Design the right-hand end piece of a milling table. It holds the table's feed screw endwise and ends the table's travel one way. Datum: the screw axis at the table's end face.
- Table end: 92 mm wide, from 8.5 to 39.5 mm above the axis, with M6 threads 37 mm to each side and 15 mm up. The T-slots are to be closed. Underneath, a dovetail up to 56 mm wide reaches 2.5 mm below the axis; the screw's tunnel, 24 mm wide and open below, reaches 12 mm above it.
- Saddle: its end face reaches up to 8.5 mm above the axis. It must strike this piece, on both sides of a dovetail groove up to 64 mm wide.
- Screw: 9.96 mm journal, held by two 51200 thrust bearings, 10 × 26 × 11 mm. Their outermost faces lie 0 and 29 mm from the table, and the rings there turn with the screw.
- A 40 mm dial starts at 29.2 mm and needs a fixed mark beside it.
- Feed force 500 N either way, by hand.
- Swarf, oil and grease; 3,000 a year.

One casting closes the table's end, houses the bearings and acts as the stop. Grey iron suits the plate with its round boss, and a sand pattern pays at this number. The seats are bored and the outside is painted.

The two bearings sit back to back against a 6.7 mm web, which takes the 500 N in either direction. The web is bored 10 mm, and in the bearings' grease it also guides the journal sideways. Each pocket is 26.02 mm only round the fixed ring, over 3.3 mm. Further out it opens to 27 mm, so that the turning ring's rim cannot rub. Nor can its face: the table-side pocket is 11.3 mm deep for the 11 mm bearing. Flush with the table's end, the ring would have no gap, and would overlap the iron round the 24 mm tunnel by up to 1 mm. Its face thus lies 0.3 mm from the table instead of the brief's 0, and the screw sits 0.3 mm further out; the nut that sets the screw's end play takes that up.

The plate is 12 mm thick, with the M6 heads sunk in it. It rises level with the table top and reaches 4.5 mm below the axis, so it overlaps the saddle's end by 13 mm.

The boss is 36 mm across. Its last 4 mm are turned true to 32 mm and carry the mark for the dial.

The model, in OpenSCAD:

```openscad
// Table bracket. The right end of the table, with the screw's two thrust bearings and, in their grease, its plain bearing; its lower edge meets the saddle.

$fn = 96;
eps = 0.01;

CLEAR = 6.6;  // M6
COUNTERBORE = 11;
DRAFT = 1.5;
CAST_EDGE = 2;
TICK_D = 1;  // ticks on a round face are shallow flutes
TICK_DEPTH = 0.15;
TABLE_W = 92;
TABLE_H = 31;
X_SCREW_DROP = 8.5;
BRACKET_T = 12;
END_SCREW_Y = 37;
END_SCREW_Z = 6.5;
JOURNAL_D = 10;
X_SEAT_L = 29;
X_SEAT_R = 18;
INDEX_L = 4;
X_INDEX_D = 32;
DIAL_GAP = 0.5;
SUNK = 6.5;
THRUST_W = 11;
THRUST_RING_W = 3.3;
THRUST_GAP = 0.3;  // between the table's end and the ring that turns beside it
THRUST_SEAT_D = 26.02;  // H8 round the housing ring
THRUST_RELIEF_D = 27;   // clear of what turns

PLATE_Y0 = -4.5;
PLATE_CORNER = 2.5;
BOSS_END = X_SEAT_L - DIAL_GAP;
ARC_STEPS = 24;

lean = tan(DRAFT);
// from a drafted corner to where its fillet begins
setback = CAST_EDGE * tan(45 - DRAFT / 2);

function arc(centre, r, from, to) =
    [for (i = [0:ARC_STEPS])
        let (a = from + (to - from) * i / ARC_STEPS)
        centre + r * [cos(a), sin(a)]];

module bore(d, z0, z1) {
    translate([0, 0, z0]) cylinder(d = d, h = z1 - z0);
}

// One corner of the plate: a drafted post with a rounded top edge.
module plate_corner() {
    top_r = PLATE_CORNER - lean * BRACKET_T;
    rotate_extrude()
        polygon(concat(
            [[0, 0], [PLATE_CORNER, 0]],
            arc([top_r - setback, BRACKET_T - CAST_EDGE], CAST_EDGE, DRAFT, 90),
            [[0, BRACKET_T]]
        ));
}

module plate() {
    hull()
        for (x = [-TABLE_W / 2 + PLATE_CORNER, TABLE_W / 2 - PLATE_CORNER],
             y = [PLATE_Y0 + PLATE_CORNER, X_SCREW_DROP + TABLE_H - PLATE_CORNER])
            translate([x, y, 0]) plate_corner();
}

// A drafted boss that rises from the plate's face in a fillet.
module boss(radius, z1, face) {
    toe = radius + CAST_EDGE + 0.2;
    rotate_extrude()
        polygon(concat(
            [[0, 0], [toe + lean * face, 0], [toe, face]],
            arc([radius + setback, face + CAST_EDGE], CAST_EDGE, 270, 180 + DRAFT),
            [[radius - lean * (z1 - face), z1], [0, z1]]
        ));
}

// The true end of a cast boss, next to a dial.
module index_collar(d, end) {
    difference() {
        bore(2 * d, end - INDEX_L, end + eps);
        bore(d, end - INDEX_L - eps, end + 2 * eps);
    }
}

// A tick along a round face, on +y.
module flute(d, z0, z1) {
    translate([0, d / 2 + TICK_D / 2 - TICK_DEPTH, 0]) bore(TICK_D, z0, z1);
}

// A hole for a cap screw through a piece that lies on the tapped face.
module counterbore(grip, top) {
    bore(CLEAR, -eps, top);
    bore(COUNTERBORE, grip, top + eps);
}

difference() {
    union() {
        plate();
        boss(X_SEAT_R, BOSS_END, BRACKET_T);
    }

    index_collar(X_INDEX_D, BOSS_END);
    flute(X_INDEX_D, X_SEAT_L - INDEX_L, X_SEAT_L);
    bore(JOURNAL_D, -eps, X_SEAT_L);

    // thrust bearing seats
    bore(THRUST_SEAT_D, -eps, THRUST_GAP + THRUST_W);
    bore(THRUST_SEAT_D, X_SEAT_L - THRUST_W, X_SEAT_L);
    bore(THRUST_RELIEF_D, -eps, THRUST_GAP + THRUST_W - THRUST_RING_W);
    bore(THRUST_RELIEF_D, X_SEAT_L - THRUST_W + THRUST_RING_W, X_SEAT_L + eps);

    for (side = [-1, 1])
        translate([side * END_SCREW_Y, X_SCREW_DROP + END_SCREW_Z, 0])
            counterbore(BRACKET_T - SUNK, BRACKET_T);
}
```
